Each stator slot needs something to keep the coil's enamel off the steel. There are twelve slots a motor, so 60,000 pieces a year.

The slot, measured from the shaft axis: it runs between two teeth 2.8 wide and 30° apart, from the underside of their tips at 16 to a floor at 22.2, which is square to each tooth and so forms a shallow V, with corners rounded 0.8. The mouth between the tips is 2.6 wide, and must stay open for the winding needle. The stack is 60 long with punched edges. At each end sits a moulded insulator with a rebate of the slot's shape, 1.7 deep, open toward the stack. On bare teeth the finished coils would leave a lane of about 2.85 for the 1.8 needle, and whatever you add to the walls comes off it on both sides. The winding works at 24 V and is varnished afterwards.

Voltage is low, so the liner guards mostly against burrs and the pull of the wire. Polyester film 0.2 thick does that. It takes 0.4 from the lane and leaves 2.45, or about 0.3 on each side of the needle.

The blank is cut on a steel-rule die and creased hot over a form, so that it keeps the slot's outline: down one tooth, along the floor, up the other. The bends have the slot's own 0.8 corners, which lets the film lie against the steel.

At the inner end the film turns 1.3 along the underside of each tip. The tip is about 1.5 long there, so the edge stays back from the mouth and the needle doesn't catch it.

Its length is 63: it stands out 1.5 at both ends of the stack, inside the insulators' rebates. The overlap covers the sharp edge of the last sheet, where the wire turns over the tooth.

The model, in CadQuery:

```python
"""Slot liner. Folded polyester film. It stands out of the slot at both ends, where it laps inside the insulators."""

from math import cos, radians, sin
import cadquery as cq

SLOTS = 12
LAMINATION_T = 0.5
LAMINATIONS = 120
TOOTH_W = 2.8
TOOTH_TIP = 16
SLOT_FLOOR = 22.2
SLOT_FILLET = 0.8
LINER_T, LINER_LIP, LINER_LAP = 0.2, 1.3, 1.5
HALF_SLOT = 180 / SLOTS
STACK_L = LAMINATIONS * LAMINATION_T


def turned(point, angle):
    x, y = point
    c, s = cos(radians(angle)), sin(radians(angle))
    return (x * c - y * s, x * s + y * c)


def slot_wall(lip, inset=0):
    """A slot that lies along +x, from under one tooth's tip round to the other's; lip is the reach along the tips."""
    tip, floor, flank = TOOTH_TIP + inset, SLOT_FLOOR - inset, TOOTH_W / 2 + inset
    side = [turned(p, -HALF_SLOT) for p in ((tip, TOOTH_W / 2 + lip), (tip, flank), (floor, flank))]
    return [*side, (floor / cos(radians(HALF_SLOT)), 0), *[(x, -y) for x, y in reversed(side)]]


def at_folds(wall):
    """Picks the upright edges at the inner corners of a wall."""
    folds = [cq.Vector(x, y, 0) for x, y in wall[1:-1]]

    def picked(edge):
        c = edge.Center()
        return any((cq.Vector(c.x, c.y, 0) - fold).Length < 1e-3 for fold in folds)

    return picked


outer = slot_wall(LINER_LIP)
inner = slot_wall(LINER_LIP, LINER_T)

# The inside of each fold is rounded first: the film is too thin to round the outside over a sharp inside
result = (
    cq.Workplane("XY")
    .polyline([*outer, *reversed(inner)])
    .close()
    .extrude(STACK_L + 2 * LINER_LAP)
    .edges("|Z")
    .filter(at_folds(inner))
    .fillet(SLOT_FILLET - LINER_T)
    .edges("|Z")
    .filter(at_folds(outer))
    .fillet(SLOT_FILLET)
)
```
